A hollow arm of a toy quadcopter has an opening in its roof, which this part must close so that a light inside shows from above and the roof carries bending again. Measured inboard along the arm from the rotor's axis, and up from the floor, the opening is a wedge from 8.2 to about 36.2 mm, 4.4 mm wide at the narrow end and 8.8 mm at the other, which is cut 22° off square, longest on the rear side; the roof lies between z 16.6 and 17.7, and the part goes in from inside, with the arm on its back. A light board at 35.5 mm reaches up to z 15.45, a post of 2.4 by 1.2 mm at 12.5 mm reaches z 16.75, a hard landing bends the arm's tip up by about 2 mm, and the yearly need is 100,000.

Light has to pass and the arm must not lose its roof, so the window is clear polycarbonate, which is tough enough to bend with the arm. It is moulded to the wedge's outline with 0.1 mm of room all round for the bond.

Under a 1.1 mm skin, a rim 1.05 mm thick stiffens the window. It reaches down to z 15.6, just above the light board. The hollow inside the rim also clears the post, by 0.05 mm.

At each end a tab reaches 0.9 mm under the roof. With the arm on its back, the tabs stop the window at the right depth while the adhesive sets. The top stands 0.2 mm proud, with its edge rounded.

CAD program (CadQuery, mm):

```python
"""Front left window."""

import math
import cadquery as cq

ROTOR_X = 54
SWEEP = 22
WALL = 1.1
ARM_TOP = 17.7
WINDOW_TIP, WINDOW_TIP_HALF, WINDOW_ROOT_HALF, WINDOW_PROUD = 8.3, 2.1, 4.3, 0.2
WINDOW_ROOT_X = 20.5
WINDOW_Z, WINDOW_TAB = 15.6, 1  # underside and tabs
COVER_WALL = 1.05
ROOT_RADIUS, TIP_RADIUS = 1.2, 0.8


def along_arm(x, across=0):
    """How far along a left arm the body's plane x lies."""
    sweep = math.radians(SWEEP)
    return (ROTOR_X - x - across * math.sin(sweep)) / math.cos(sweep)


def window_outline():
    """Plan of a left window: a wedge whose root end lies along the body."""
    tip = [(WINDOW_TIP, s * WINDOW_TIP_HALF) for s in (1, -1)]
    root = [(along_arm(WINDOW_ROOT_X, s * WINDOW_ROOT_HALF), s * WINDOW_ROOT_HALF) for s in (-1, 1)]
    return cq.Workplane("XY", origin=(0, 0, WINDOW_Z)).polyline(tip + root).close()


def left_window():
    root = along_arm(WINDOW_ROOT_X)
    window = (
        window_outline()
        .extrude(ARM_TOP + WINDOW_PROUD - WINDOW_Z)
        .edges("|Z and (not <X)")
        .fillet(ROOT_RADIUS)
        .edges("|Z and <X")
        .fillet(TIP_RADIUS)
        .faces(">Z")
        .edges()
        .fillet(0.2)
    )

    # tabs under the arm's roof
    tab_height = ARM_TOP - WALL - WINDOW_Z
    tip_tab = (
        cq.Workplane("XY", origin=(WINDOW_TIP, 0, WINDOW_Z))
        .rect(2 * WINDOW_TAB, 2.4)
        .extrude(tab_height)
    )
    root_tab = (
        cq.Workplane("XY", origin=(root, 0, WINDOW_Z))
        .transformed(rotate=(0, 0, SWEEP))
        .rect(2 * WINDOW_TAB, 5)
        .extrude(tab_height)
    )

    # the wall is thicker than the tip's corner radius, so the hollow is sharp there
    hollow = (
        window_outline()
        .offset2D(-COVER_WALL)
        .extrude(ARM_TOP - 0.9 - WINDOW_Z)
        .edges("|Z and (not <X)")
        .fillet(ROOT_RADIUS - COVER_WALL)
    )
    return window.union(tip_tab).union(root_tab).cut(hollow)


result = left_window()
```
